A die-cast oil case is screwed against the flat face of an iron bracket, and the joint must hold hot oil. Places are from the middle of the joint.

- Bracket face: 116 mm wide, and higher than the case.
- Case flange: 116 × 130 mm. Its opening is 95 mm wide, and reaches 59 mm up and 61.5 mm down. Beyond 48.5 mm up and down it narrows, to 84 mm at its ends, to clear the screws. Along the sides the land is only 3.5 mm wide.
- Screws: four M6 at (±51, ±59), tightened fully.
- Two tubes pass from the case into the pump inside it, so the joint must not creep.
- Oil up to 80 °C, close to atmospheric pressure.
- 3,000 a year, renewed when the case has been off.

Four screws at full torque would squeeze a soft rubber sheet out of a 3.5 mm land, and the joint would go on settling. I use a hard pressboard of NBR-bonded fibre, 0.8 mm thick. It bears the preload and keeps the case where the tubes need it.

A steel-rule die cuts it in one stroke. The outside is 116 × 131 mm, so it covers the whole flange. The opening is 92 mm wide, 1.5 mm inside the case's on each side, so the narrow land stays covered if the gasket shifts a little.

The screw holes are 6.6 mm. The narrowest web, between a hole and the upper or lower edge, is 3.2 mm, enough to be cut and handled without tearing.

The part in FreeCAD (millimetres):

```python
"""Case gasket. Hard gasket fibre, which bears the full torque of the case screws."""

import FreeCAD as App
import Part
from FreeCAD import Vector

GASKET_SHUT = 0.8
BRACKET_W = 116
CASE_Z = 118.5
FLANGE_H = 130
GASKET_EYE = (46, 41, 59, 59, 48)
CASE_SCREWS = [(y, CASE_Z + z) for y in (-51, 51) for z in (-59, 59)]


def case_outline(side, corner, top, bottom, knee):
    """The opening's corners are drawn in beyond the knee, like the case's, to leave material round the screw holes."""
    half = [(corner, -bottom), (corner + 0.5, -knee - 5), (side, -knee), (side, knee), (corner + 0.5, knee + 5), (corner, top)]
    return half + [(-y, z) for y, z in reversed(half)]


def round_corners(solid, radius):
    upright = [e for e in solid.Edges if e.BoundBox.ZLength > GASKET_SHUT / 2]
    return solid.makeFillet(radius, upright)


def case_section(sizes):
    points = [Vector(y, z, 0) for y, z in case_outline(*sizes)]
    face = Part.Face(Part.makePolygon(points + points[:1]))
    return round_corners(face.extrude(Vector(0, 0, GASKET_SHUT)), 1.5)


height = FLANGE_H + 1
gasket = Part.makeBox(BRACKET_W, height, GASKET_SHUT, Vector(-BRACKET_W / 2, -height / 2, 0))
gasket = round_corners(gasket, 5)
gasket = gasket.cut(case_section(GASKET_EYE))
for y, z in CASE_SCREWS:
    gasket = gasket.cut(Part.makeCylinder(3.3, GASKET_SHUT, Vector(y, z - CASE_Z, 0)))

result = gasket
Part.show(result)
```
